This is the main body of the operator-side pedestal that carries a tilting headstock; 20 a year. Datum: middle of its foot, x to the right, z up. The tilt axis is at x −113, z 794. Its bearing sits on a 19 mm plate whose underside follows the 45 degree line z = x + 803. The load at the axis is 3.9 kN toward −x and 2.9 kN down. The foot plate is 410 × 146 mm, a flat plate closes the side facing the headstock, and a cap lies at z 817. The operator's face takes a console at z 315 (four M6, 95 × 98 mm apart, cables through a 55 mm grommet in the middle), a sensor on two M5 at (−60, 712) and (−32, 741), and an M16 gland at (48, 751). Two M32 sockets go on the +x side at z 192 and 268. Cables run up inside.

Cables inside, controls outside and a load at the top call for a hollow post that stays open until its closing plate is welded on. I fold a channel from 6.35 mm S235, 285 mm wide and 127 mm deep, with its open side toward the headstock for the closing plate.

At the foot the load gives 3.9 kN × 794 mm plus 2.9 kN × 113 mm, about 3.4 kN m. The closed box has some 370,000 mm³, so that is 9 MPa.

The top corner is cut along the 45 degree line, which gives the bearing's plate a straight edge to weld to on the front. The cut starts just past the bend, so the weld edge is flat; the −x wall ends level at z 675.

All openings are cut before folding, and the threads are tapped in a jig afterwards. The console's cable hole is 60 mm, to clear a grommet.

The part in build123d (millimetres):

```python
"""Near shell. x and z run from the middle of the foot, as in the brief; y = 0 is the outside of the operator's face, 63.5 in front of that middle, and y runs toward the headstock."""

import math
from build123d import *

T6 = 6.35
T16 = 15.88
T19 = 19.05
SOCKET_THREAD = 32
RIGHT = (1, 0, 0)
BACK = (0, 1, 0)
FRONT = (0, -1, 0)
BASE, TOP = (Align.CENTER, Align.CENTER, Align.MIN), (Align.CENTER, Align.CENTER, Align.MAX)
FLIP = Rot(180, 0, 0)


def grid(us, vs):
    return [(u, v) for u in us for v in vs]


def four(du, dv, centre=(0, 0)):
    return grid((centre[0] - du, centre[0] + du), (centre[1] - dv, centre[1] + dv))


BED_UNDER = 113
BEAM_H = 190.5
BED_TOP = BED_UNDER + BEAM_H
CABLE_HOLE = 50
PIVOT_X = 277
PIVOT_Z = 1129
UCP_H = 54
PED_X, PED_W, PED_TOP = 390, 285, 1159
PED_D, PED_BEND = 127, 8
PED_Z = BED_TOP + 2 * T16
PED_H = PED_TOP - T6 - PED_Z
SEAT_RISE = PIVOT_Z - PED_Z + PED_X - PIVOT_X - (UCP_H + T19) * math.sqrt(2)  # the 45 degree edge is z = x + SEAT_RISE
SEAT_FROM, SEAT_TO = T6 + PED_BEND - PED_W / 2, PED_H - SEAT_RISE
GLAND_AT = (48, 751)
PED_SOCKETS = (192, 268)
SWITCH_R, SWITCH_HOLES = 95, (-20, 20)
CONSOLE_Z = 650
CONSOLE_SCREWS = four(47.5, 49)


def facing(at, way, along=None):
    return Plane(at, x_dir=along, z_dir=way).location


def side(x, y, z):
    """A frame that faces the operator: u right, v up."""
    return facing((x, y, z), FRONT, RIGHT)


def across(x, y, z):
    """A frame that faces right: u back, v up."""
    return facing((x, y, z), RIGHT, BACK)


def on(points, z=0):
    return [Pos(u, v, z) for u, v in points]


def each(frames, places):
    return [frame * place for frame in (frames if isinstance(frames, list) else [frames]) for place in places]


def outline(points, plane=Plane.XY):
    """A polygon; a third number rounds that corner, or chamfers it if negative."""
    with BuildSketch(plane) as sketch:
        Polygon(*[p[:2] for p in points], align=None)
        for u, v, size in (p for p in points if len(p) == 3 and p[2]):
            corner = sketch.vertices().sort_by_distance((u, v, 0))[0]
            fillet(corner, size) if size > 0 else chamfer(corner, -size)
    return sketch.sketch


def channel(width, height, t, bend, plane, lip=0):
    """The section of a folded U on v = 0, with or without lips turned in."""
    u = width / 2
    rim = [(u, height, bend + t), (u - lip, height), (u - lip, height - t), (u - t, height - t, bend)] if lip else [(u, height), (u - t, height)]
    half = [(u, 0, bend + t), *rim, (u - t, t, bend)]
    return outline(half + [(-p[0], *p[1:]) for p in reversed(half)], plane)


def drill(places, d, depth, point=False):
    with Locations(places):
        Cylinder(d / 2, depth, align=TOP, mode=Mode.SUBTRACT)
    if point:
        with Locations([place * Pos(0, 0, -depth) * FLIP for place in places]):
            Cone(d / 2, 0, d / 2 / math.tan(math.radians(59)), align=BASE, mode=Mode.SUBTRACT)


def pedestal_shell():
    """A folded channel, open toward +y, with its top corner cut back for the seat."""
    extrude(channel(PED_W, PED_D, T6, PED_BEND, Plane.XY), amount=PED_H)
    low = SEAT_FROM + SEAT_RISE
    extrude(outline([(-PED_W, low), (SEAT_FROM, low), (SEAT_TO, PED_H), (SEAT_TO, PED_H + 1), (-PED_W, PED_H + 1)], Plane.XZ), amount=-PED_D, mode=Mode.SUBTRACT)


SWITCH_AT = side(PIVOT_X - PED_X, 0, PIVOT_Z - PED_Z) * Rot(0, 0, -45)

with BuildPart() as part:
    pedestal_shell()
    drill(each(side(0, 0, CONSOLE_Z - PED_Z), on(CONSOLE_SCREWS)), 6, T6)
    drill([side(0, 0, CONSOLE_Z - PED_Z)], CABLE_HOLE + 10, T6)  # clears the grommet in the console's flange
    drill(each(SWITCH_AT, on(grid([SWITCH_R], SWITCH_HOLES))), 5, T6)
    drill([side(GLAND_AT[0], 0, GLAND_AT[1])], 16, T6)
    drill([across(PED_W / 2, PED_D / 2, z) for z in PED_SOCKETS], SOCKET_THREAD, T6)

result = part.part
```
